We need the piece that closes a servo motor's rear and carries its fixed bearing. Take the seam with the front housing as z = 0, minus to the rear.

- Front housing: bore 90.4, M4 threads at (±41.8, ±28.2), 2.5 mm dowel at (27.6, -44.1) standing out 10.
- Bearing: 42 x 13, front face at -17; 178 N radially, 296 N rearward. A plate on three M3 screws, radius 25.5 at 30, 150 and 270°, holds it from the front.
- Cable connector on top: 28 square base, 51 above the axis, centred at -19.5, M3 screws on a 22.6 square. Eight leads drop through its middle, inside its O-ring of 18 bore.
- Encoder carrier: seats at -39 on the same three angles and radius, centred on a 35 bore.
- Cover at -46.5: M3 screws at (±25.5, ±33.5), and inside them an O-ring in the cover's own groove, which needs a flat land here.

Live soldered wire ends stop 0.1 mm before the seam. Leads must reach the encoder, and earth needs its own screw. Sealed to IP65, 12,000 yearly.

Bearing, connector and encoder all hang on this piece, so it is one A380 die casting with a cross wall, the shield, 4 mm thick at -35 to -39. A slide in the die forms the connector pad.

The bearing seat is turned to 42 and leaves 3.4 mm of hub round the ring. Its floor at -30 takes the rearward load. The ring stands 0.15 out of the hub face, so the plate clamps the ring before it meets the hub.

The spigot is 90.36, which leaves 0.04 play, and stands only at the sides. A 3 mm recess gives the live wire ends air. The seam's O-ring groove is milled 0.9 deep for a 1.2 cord, so the faces round it still touch metal to metal.

Two 7 x 12 windows in the shield pass the signal leads. Earth gets its own boss. Ribs under the pad give the connector screws blind threads, so water cannot follow them in.

The model, in CadQuery:

```python
"""Rear housing."""

import math
import cadquery as cq

FLANGE = 98
AXIS_H = FLANGE / 2
REAR_L = 46.5
COVER_L = 15
REAR_DRAFT = 0.6
CORE_DRAFT = 1.2
STOCK = 0.5  # on machined faces of the castings
TOP_HALF, WALL_LEAN = 31.7, 8  # top flat, and the steep wall that falls from it
RIB_X, RIB_Y, SIDE_HALF = 45.8, 32.2, 19.2  # screw ribs and side flats
EDGE_R, RECESS_R, ROOT_R = 2.5, 5, 0.8
LUG_T = 5.5
LUG_ROOT = 2.5
LUG_HOLE = 4.3
ARM_L, SHOULDER_ROUND, STEP_R = 39, 3, 3.5  # top and bottom arms of the rear housing
NECK_R, NECK_HALF = 44.5, 38.8
SIDE_END = 45.3
SCREW_X, SCREW_Y = 41.8, 28.2
HOUSING_SCREWS = [(x, y) for x in (-SCREW_X, SCREW_X) for y in (-SCREW_Y, SCREW_Y)]
COVER_SCREWS = [(x, y) for x in (-25.5, 25.5) for y in (-33.5, 33.5)]
SWIVEL_Z, PAD, PAD_TOP = -19.5, 28, 51  # the connector's middle from the seam, its pad's size, and the pad's height above the axis
BASE_PITCH = 22.6
REAR_BEARING = (15, 42, 13)
REAR_BEARING_Z = -17
SEAM_GROOVE_W = 1.6
SEAM_GROOVE_DEPTH = 0.9
SEAM_GROOVE_R, SEAM_INSET = 46.8, 2.1  # its middle line, round the spigot and along the top arms
PILOT_D, PILOT_L, PILOT_BORE, PILOT_PLAY = 90.4, 4.5, 85, 0.04
DOWEL_AT, DOWEL_D, DOWEL_L, DOWEL_SUNK, DOWEL_PLAY = (27.6, -44.1), 2.5, 16, 6, 0.03  # it sets the rear housing's angle on the front housing
BOARD_RECESS = 3  # in the rear housing's face, for air round the live wire ends
REAR_WALL, PAD_RIB = 4.8, (6, 41.6, -4.5)  # ribs for the connector's blind screw holes: width, underside, front end
SHIELD, SHIELD_HUB_R, SHIELD_BORE, SHIELD_LIP = (-35, -39), 24.4, 35, 2.5
HUB_SCREWS = [(25.5, a) for a in (30, 150, 270)]
WINDOWS = [(-32, 0, 7, 12), (32, 0, 7, 12)]  # x, y, width, height: sensor leads, encoder leads
LEAD_HOLE, EARTH_AT, EARTH_Z = 15.4, (16.5, -27.5), -31
COVER_GROOVE = [(42.3, 15.3, 5), (32.3, 15.3, 4), (30.3, 26.6, 4), (22.4, 30.2, 5), (18, 37.3, 6), (0, 43.5, 40)]  # a quarter of its middle line
COVER_LAND = 2.1
CLAMP_NIP = 0.15
PITCH = {3: 0.5, 4: 0.7, 6: 1}
COVER_TAP = (3, 7.5, 9.3)
CLAMP_TAP = (3, 7.5, 11)
BOARD_TAP = (3, 10, 12)
BASE_TAP = (3, 6.2, 7.6)


def tan(degrees):
    return math.tan(math.radians(degrees))


def polar(r, degrees):
    return r * math.cos(math.radians(degrees)), r * math.sin(math.radians(degrees))


def both_sides(corners):
    """An outline from its half above the X axis."""
    return [*corners, *((x, -y, *r) for x, y, *r in reversed(corners) if y)]


def four_sides(corners):
    """An outline from its first quarter."""
    return both_sides([*corners, *((-x, y, *r) for x, y, *r in reversed(corners) if x)])


def outline(corners, plane="XY"):
    """The closed line round the corners (x, y) or (x, y, radius)."""
    spots, bends = [cq.Vector(*c[:2]) for c in corners], []
    for k, p in enumerate(spots):
        radius = corners[k][2] if len(corners[k]) > 2 else 0
        a, b = (spots[k - 1] - p).normalized(), (spots[(k + 1) % len(spots)] - p).normalized()
        half = a.getAngle(b) / 2
        reach, inset = radius / math.tan(half), radius / math.sin(half) - radius
        bends.append((p + a * reach, p + (a + b).normalized() * inset, p + b * reach) if radius else (p,))
    line = cq.Workplane(plane).moveTo(bends[0][-1].x, bends[0][-1].y)
    for bend, following in zip(bends, bends[1:] + bends[:1]):
        if (following[0] - bend[-1]).Length > 1e-5:
            line = line.lineTo(following[0].x, following[0].y)
        if len(following) == 3:
            line = line.threePointArc(following[1], following[2])
    return line.close()


def rounded(width, height, radius):
    """A rectangle with round corners."""
    return outline(four_sides([(width / 2, height / 2, radius)]))


def lathed(corners):
    """The solid that the corners (r, z) or (r, z, radius) sweep about Z."""
    return outline(corners, "XZ").revolve(360, (0, 0), (0, 1))


def drafted(line, start, end, draft):
    """The solid from the closed line at z = start to what the draft leaves of it at z = end."""
    root = line.val()
    tip = root.offset2D(-abs(end - start) * tan(draft), "intersection")[0]
    return cq.Workplane(obj=cq.Solid.makeLoft([root.moved(cq.Location((0, 0, start))), tip.moved(cq.Location((0, 0, end)))]))


def below(z):
    """The room under the height z."""
    return cq.Workplane(origin=(0, 0, z)).rect(2 * FLANGE, 2 * FLANGE).extrude(-FLANGE)


def edges_at(shape, z):
    return shape.edges().filter(lambda e: abs(e.BoundingBox().zmin - z) < 0.01 and abs(e.BoundingBox().zmax - z) < 0.01)


def mirrored(x, y):
    return [(x * i, y * j) for i in (-1, 1) for j in (-1, 1)]


POSTS = [polar(*place) for place in HUB_SCREWS]


def wall_x(y):
    """Where the steep wall of a corner recess stands at the height y, at the seam."""
    return TOP_HALF + (AXIS_H - y) * tan(WALL_LEAN)


def body_corners():
    """Side flats, screw ribs, corner recesses and top flats."""
    return four_sides([(AXIS_H, SIDE_HALF - 0.9, EDGE_R), (RIB_X, SIDE_HALF + 0.7, 1), (RIB_X, RIB_Y, EDGE_R),
                       (wall_x(RIB_Y), RIB_Y, RECESS_R), (wall_x(AXIS_H), AXIS_H, EDGE_R)])


def neck_corners():
    """A round neck with flats, and a radius of 6 where they meet."""
    sine = (NECK_HALF + 6) / (NECK_R + 6)
    return four_sides([(NECK_R, NECK_HALF), ((NECK_R - NECK_HALF * sine) / math.sqrt(1 - sine ** 2), NECK_HALF, 6), (0, NECK_R / sine, NECK_R)])


def rear_inset(z):
    return (STOCK - z) * tan(REAR_DRAFT)


def rear_skin():
    """Rear housing and cover behind the screw lugs, as one body, from the seam."""
    end = -REAR_L - COVER_L - 1
    step = drafted(cq.Workplane().rect(2 * FLANGE, FLANGE - 2 * rear_inset(-LUG_T)), -LUG_T, -ARM_L, REAR_DRAFT)
    step = step.faces("<Z").edges("|X").fillet(SHOULDER_ROUND)
    step = step.union(drafted(outline(neck_corners()), -ARM_L, end, REAR_DRAFT))
    step = edges_at(step, -ARM_L).filter(lambda e: abs(e.Center().x) < NECK_R - 1 and abs(e.Center().y) < NECK_R + 0.1).fillet(STEP_R)

    walls = outline(four_sides([(wall_x(0), 0), (wall_x(FLANGE), FLANGE)])).offset2D(-rear_inset(-LUG_T), "intersection")
    skin = drafted(walls, -LUG_T, end, REAR_DRAFT).intersect(step)
    steep = skin.faces().filter(lambda f: abs(f.normalAt().x) > 0.95)
    skin = steep.edges().filter(lambda e: abs(e.Center().y) > NECK_HALF - 2).fillet(EDGE_R + 0.1)

    root = AXIS_H - rear_inset(-LUG_T)
    sides = []
    for z in (-LUG_T, (end - LUG_T) / 2, end):
        sag = (root - SIDE_END + (LUG_T - REAR_L) * tan(REAR_DRAFT)) * ((z + LUG_T) / (REAR_L - LUG_T)) ** 2
        side = rounded(2 * (AXIS_H - rear_inset(z) - sag), 2 * (SIDE_HALF - rear_inset(z)), EDGE_R + 0.2)
        sides.append(side.val().moved(cq.Location((0, 0, z))))
    skin = skin.union(cq.Solid.makeLoft(sides))
    return skin.edges().filter(lambda e: e.Length() > REAR_L and 30 < abs(e.Center().x) < 38 and abs(e.Center().y) < SIDE_HALF).fillet(3)


def tapped(size, thread, depth):
    """A blind tapped hole from z = 0 down, with the drill's point."""
    core = (size - PITCH[size]) / 2
    return lathed([(0, 0), (size / 2 + 0.3, 0), (size / 2, -0.3), (size / 2, -thread), (core, -thread), (core, -depth), (0, -depth - core * tan(20))])


def reamed(d, depth):
    """A blind hole for a dowel from z = 0 down, with its lead-in and the drill's point."""
    return lathed([(0, 0), (d / 2 + 0.3, 0), (d / 2, -0.3), (d / 2, -depth), (d / 2 - 0.1, -depth), (d / 2 - 0.1, -depth - 1), (0, -depth - 1 - (d / 2 - 0.1) * tan(20))])


def core_pin(mouth, top, bottom, draft=1.5):
    """A tapered pin of the die, from the z of its root to the z of its tip."""
    return lathed([(0, top), (mouth / 2, top), (mouth / 2 - abs(top - bottom) * tan(draft), bottom), (0, bottom)])


SHIELD_FLOOR, HUB_FACE = REAR_BEARING_Z - REAR_BEARING[2], REAR_BEARING_Z - CLAMP_NIP
PILOT_TURNED = [((PILOT_D - PILOT_PLAY) / 2 - 0.5, PILOT_L), ((PILOT_D - PILOT_PLAY) / 2, PILOT_L - 0.8), ((PILOT_D - PILOT_PLAY) / 2, 0)]
REAR_SEAT_TURNED = [(REAR_BEARING[1] / 2 + 0.5, HUB_FACE), (REAR_BEARING[1] / 2, HUB_FACE - 0.5), (REAR_BEARING[1] / 2, SHIELD_FLOOR),
                    (SHIELD_BORE / 2, SHIELD_FLOOR), (SHIELD_BORE / 2, SHIELD_FLOOR - SHIELD_LIP - 1)]
PAD_PLANE = cq.Plane((0, PAD_TOP, SWIVEL_Z), (0, 0, 1), (0, 1, 0))
PAD_WALL = PAD_TOP - AXIS_H + REAR_WALL + 1
BASE_SCREWS = mirrored(BASE_PITCH / 2, BASE_PITCH / 2)


def on_pad(tool):
    """The tool, moved from the XY plane to the pad's face."""
    return cq.Workplane(obj=tool.val().moved(cq.Location(PAD_PLANE)))


def seam_line():
    """The middle of the seam's groove: round the spigot inside the screws, up the steep walls and across the top flats."""
    diagonal, top = SEAM_GROOVE_R * math.sqrt(2), AXIS_H - SEAM_INSET
    y = (diagonal - wall_x(0) + SEAM_INSET) / (1 - tan(WALL_LEAN))
    return outline(four_sides([(diagonal, 0, SEAM_GROOVE_R), (diagonal - y, y, 4), (wall_x(top) - SEAM_INSET, top, 3)]))


def shield_room():
    """The room in front of the shield, with the bearing's hub and the bosses standing in it, and the windows through the shield."""
    top, face, seat, arm = PILOT_L + 1, HUB_FACE + STOCK, REAR_BEARING[1] / 2, SIDE_HALF - REAR_WALL + 1
    room = drafted(outline(four_sides([(PILOT_BORE / 2 + 0.7, 0, 30), (PILOT_BORE / 2 - 2, arm, 3), (wall_x(arm) - REAR_WALL + 1, arm, 6),
                                       (TOP_HALF - REAR_WALL + 1.4, PILOT_D / 2 + 0.3, 4)])), top, SHIELD[0], CORE_DRAFT)
    room = edges_at(room, SHIELD[0]).fillet(1)
    room = room.cut(lathed([(0, STOCK), (2.8, STOCK), (3.6, SHIELD[0] - 1), (0, SHIELD[0] - 1)]).translate((*DOWEL_AT, 0)))
    room = room.union(lathed([(0, top), (PILOT_BORE / 2 + 0.4, top), (PILOT_BORE / 2, -BOARD_RECESS, 1), (0, -BOARD_RECESS)]))
    room = room.cut(lathed([(0, SHIELD[0] - 1), (SHIELD_HUB_R + 1.6, SHIELD[0] - 1), (SHIELD_HUB_R + 0.5, SHIELD[0] + 0.6, 1), (SHIELD_HUB_R, face), (0, face)]))
    for x, y in POSTS:
        room = room.cut(core_pin(2 * 3.7, SHIELD[0] - 1, face, 1.6).translate((x, y, 0)))
    wide, underside, front = PAD_RIB
    for x in (-BASE_PITCH / 2, BASE_PITCH / 2):
        ends = []
        for z in (front, SHIELD[0] - 1):
            grow = (front - z) * tan(CORE_DRAFT)
            ends.append(rounded(wide + 2 * grow, 8 + 2 * grow, 1 + grow).val().moved(cq.Location((x, underside + 4, z))))
        room = room.cut(cq.Solid.makeLoft(ends, True))
    room = room.cut(core_pin(9, SHIELD[0] - 1, EARTH_Z, 4).translate((*EARTH_AT, 0)))
    room = room.union(lathed([(0, face), (seat - 0.3, face), (seat - 0.8, SHIELD_FLOOR + STOCK, 0.5), (SHIELD_BORE / 2 - 0.4, SHIELD_FLOOR + STOCK),
                              (SHIELD_BORE / 2 - 0.6, SHIELD_FLOOR - SHIELD_LIP), (0, SHIELD_FLOOR - SHIELD_LIP)]))
    room = room.union(core_pin(3.1, EARTH_Z, SHIELD[1]).translate((*EARTH_AT, 0)))
    for x, y, wide, high in WINDOWS:
        room = room.union(drafted(rounded(wide, high, 2.5), SHIELD[0], SHIELD[1], 3).translate((x, y, 0)))
    return room


def encoder_room():
    room = outline(four_sides(COVER_GROOVE)).offset2D(-COVER_LAND).extrude(REAR_L + 1 + SHIELD[1], taper=2.5).translate((0, 0, -REAR_L - 1))
    room = edges_at(room, SHIELD[1]).fillet(0.8)
    lip = SHIELD_FLOOR - SHIELD_LIP
    room = room.union(lathed([(0, SHIELD[1]), (SHIELD_BORE / 2 + 3, SHIELD[1]), (SHIELD_BORE / 2 + 2.6, lip, 1), (0, lip)]))
    for x, y in COVER_SCREWS:
        room = room.union(core_pin(2.5, -REAR_L - 1, COVER_TAP[1] - REAR_L).translate((x, y, 0)))
    return room


def lead_hole():
    r = LEAD_HOLE / 2
    return on_pad(lathed([(0, 1), (r + 1.6, 1), (r, -0.6), (r - 0.4, -PAD_WALL - 1), (0, -PAD_WALL - 1)]))


def rear_casting():
    skin = rear_skin()
    lugs = skin.union(cq.Workplane(origin=(0, 0, -LUG_T)).rect(2 * FLANGE, 2 * FLANGE).extrude(LUG_T + STOCK))
    lugs = edges_at(lugs, -LUG_T).filter(lambda e: max(abs(e.Center().x), abs(e.Center().y)) < AXIS_H + 1).fillet(LUG_ROOT)
    lugs = lugs.intersect(drafted(outline(body_corners()), STOCK, -LUG_T - LUG_ROOT - 1, REAR_DRAFT))

    casting = skin.union(lugs).cut(below(-REAR_L - STOCK))
    casting = casting.union(lathed([(0, 0), (PILOT_D / 2 + 0.7, 0), (PILOT_D / 2 + 0.4, PILOT_L + STOCK), (0, PILOT_L + STOCK)]))
    # the spigot stands on the side walls only
    casting = casting.cut(cq.Workplane(origin=(0, 0, STOCK)).box(TOP_HALF * 1.5, FLANGE, 2 * PILOT_L, centered=(True, True, False)))
    casting = casting.union(on_pad(drafted(rounded(PAD + 0.4, PAD + 0.4, 3), -3, STOCK, 4)))
    reach = PAD / 2 + 1
    pad_root = cq.selectors.BoxSelector((-reach, PAD_TOP - 3, SWIVEL_Z - reach), (reach, AXIS_H, SWIVEL_Z + reach), boundingbox=True)
    casting = casting.edges(pad_root).fillet(ROOT_R)
    return casting.cut(shield_room()).cut(encoder_room()).cut(lead_hole())


housing = rear_casting()
housing = housing.cut(lathed([(0, PILOT_L), *PILOT_TURNED, (FLANGE, 0), (FLANGE, 8), (0, 8)]))
housing = housing.cut(lathed([(0, 0), (30, 0), (30, HUB_FACE), *REAR_SEAT_TURNED, (0, REAR_SEAT_TURNED[-1][1])]))
housing = housing.cut(below(-REAR_L))
housing = housing.cut(cq.Workplane(PAD_PLANE).rect(FLANGE, FLANGE).extrude(STOCK + 1))
housing = housing.cut(cq.Workplane().pushPoints(HOUSING_SCREWS).circle(LUG_HOLE / 2).extrude(-LUG_T))
housing = housing.cut(reamed(DOWEL_D + DOWEL_PLAY, DOWEL_L - DOWEL_SUNK + 1).translate((*DOWEL_AT, 0)))
seam_groove = seam_line().offset2D(SEAM_GROOVE_W / 2).extrude(-SEAM_GROOVE_DEPTH)
seam_groove = seam_groove.cut(seam_line().offset2D(-SEAM_GROOVE_W / 2).extrude(-SEAM_GROOVE_DEPTH))
housing = housing.cut(seam_groove)
for x, y in POSTS:
    housing = housing.cut(tapped(*CLAMP_TAP).translate((x, y, HUB_FACE)))
    housing = housing.cut(tapped(*BOARD_TAP).rotate((0, 0, 0), (1, 0, 0), 180).translate((x, y, SHIELD[1])))
for x, y in COVER_SCREWS:
    housing = housing.cut(tapped(*COVER_TAP).rotate((0, 0, 0), (1, 0, 0), 180).translate((x, y, -REAR_L)))
housing = housing.cut(cq.Workplane(origin=(*EARTH_AT, EARTH_Z)).circle(4 / 2).extrude(SHIELD[1] - EARTH_Z))
for x, y in BASE_SCREWS:
    housing = housing.cut(on_pad(tapped(*BASE_TAP).translate((x, y, 0))))

result = housing
```
